A gripper's air and signal lines run through the middle of a robot's wrist. Something must keep them off the spinning gears and keep gear grease away from them. It turns with the tool flange, at up to 1,000°/s.

Distances run backward along the axis from the floor of the flange's socket:

- 0 to 9 mm: socket in the steel flange, 22 mm bore, which must hold the part without screws.
- 13 to 52 mm: surrounding bore of 23 mm, spinning at up to 5,000 rpm.
- 89.5 to 94.5 mm: plain bush, 22.04 mm bore.
- 94.5 to 98.5 mm: lip seal for a 22 mm shaft. The part enters bush and seal blind, from the front.
- 103 mm: rear face of the wrist housing, round the seal's bore.

The lines need a clear way of at least 18 mm. Coolant reaches the rear end. Make 800 a year.

The 23 mm spinning bore outside and the 18 mm way inside leave room for only a thin wall. I choose 22 mm over 20 mm, a 1 mm wall. Plastic that thin would flex toward the spinning bore, and the lip seal needs a smooth metal track that coolant does not rust. So it is 304 stainless.

Drawn 7/8 inch tube measures 22.2 mm outside. It is sawn to 102 mm and ground, which takes little more than 0.1 mm off each side and leaves the finish that the seal needs.

The grinding gives three zones. The front 9 mm is 22.04 mm in diameter and is pressed into the flange's 22 mm socket. A 2 mm taper leads down to the 21.96 mm track, which runs in bush and seal and keeps 0.5 mm from the spinning bore. The last 1.5 mm tapers by 0.3 mm a side, so the tube finds the bush.

For the seal that taper is too small. It ends at 21.36 mm, where a 22 mm shaft usually leads in from about 19.5 mm, and a tube with a 20 mm bore has no metal there. Sharp edges at that end could cut the lip and chafe the lines, so I round both by 0.2 mm. The tube goes in with a smooth plug in its rear end, tapered from 21.3 mm to 19 mm, which is pulled out behind the seal.

The part in FreeCAD (millimetres):

```python
"""J6 guide tube. Its rear end lies on z = 0; its front end, at z = 102, meets the floor of the flange's socket."""

import FreeCAD as App
import Part
from FreeCAD import Vector

FIT = 0.04  # comes off every spigot that slips into a reamed or bored seat
J6_TUBE = (22, 20, 102)
LINER_GRIP = 0.02
LINER_ROUND = 0.2  # on both rear edges, for the seal's lip and the lines; a tapered plug in this end leads the tube through the seal

TOOL_SOCKET, LINER_TRACK = 9, (J6_TUBE[0] - FIT) / 2
LINER = [(LINER_TRACK - 0.3, 0), (LINER_TRACK, 1.5), (LINER_TRACK, J6_TUBE[2] - TOOL_SOCKET - 2), (J6_TUBE[0] / 2 + LINER_GRIP, J6_TUBE[2] - TOOL_SOCKET),
         (J6_TUBE[0] / 2 + LINER_GRIP, J6_TUBE[2])]
profile = [(J6_TUBE[1] / 2, 0), *LINER, (J6_TUBE[1] / 2, J6_TUBE[2])]

wire = Part.makePolygon([Vector(r, 0, z) for r, z in profile + profile[:1]])
piece = Part.Face(wire).revolve(Vector(0, 0, 0), Vector(0, 0, 1), 360)
piece = piece.makeFillet(LINER_ROUND, [edge for edge in piece.Edges if edge.CenterOfMass.z < 0.01])

result = piece
Part.show(result)
```
